Cargo on an unmanned carrier is strapped to rails along its sides, and each rail screw needs a firm thread behind the hull's 1.5 mm steel side band. Design the piece that provides it. The M8 screw passes a 9 mm hole in the band and reaches 9.5 mm beyond the band's inner face. Measured from the screw's axis, that face is flat from 42.5 mm below, where a fold begins, to 24.5 mm above, where the roof sheet lies. The rail's middle stands 12 mm outside the band. A strap may pull 1 kN on the screw, outward or upward. The space behind is hard to reach after welding and can get damp. 1,400 are needed a year.

A 1.5 mm band holds little more than one turn of an M8 thread, so the thread goes into a thicker piece welded behind it. I make this 8 mm thick, which gives about six turns and lets the screw come right through.

An upward pull of 1 kN, 12 mm outside the band, also tries to tip the screw with 12 N m. The pad is therefore tall: 65 mm high and only 20 mm wide, so that the load spreads up and down the thin sheet. Its upper end reaches the roof. Its lower end stops 2 mm above the start of the fold, so that it lies flat.

It is laser cut from S355, which welds readily to the band, then drilled and tapped. The lower corners have a 3 mm radius; the upper ones stay square against the roof. The thread is plugged while the welded hull is powder coated, so that it needn't be cut again afterwards.

The part in FreeCAD (millimetres):

```python
"""Lashing pad."""

import FreeCAD as App
import Part
from FreeCAD import Vector

THIN = 1.5
HULL_TOP = 755
ROOF_Z = HULL_TOP - THIN
LASH_Z = 729
LASH_PAD = (20, 65, 8)  # behind the band, from its fold up to the roof

top = ROOF_Z - LASH_Z
bottom = top - LASH_PAD[1]

pad = Part.makeBox(*LASH_PAD, Vector(-LASH_PAD[0] / 2, bottom, 0))

# Round the two upright edges at the low-y end
corners = [
    e for e in pad.Edges
    if abs(e.CenterOfMass.y - bottom) < 1e-6
    and abs(abs(e.CenterOfMass.x) - LASH_PAD[0] / 2) < 1e-6
]
pad = pad.makeFillet(3, corners)

hole = Part.makeCylinder(8 / 2, LASH_PAD[2] + 2, Vector(0, 0, -1))

result = pad.cut(hole)
Part.show(result)
```
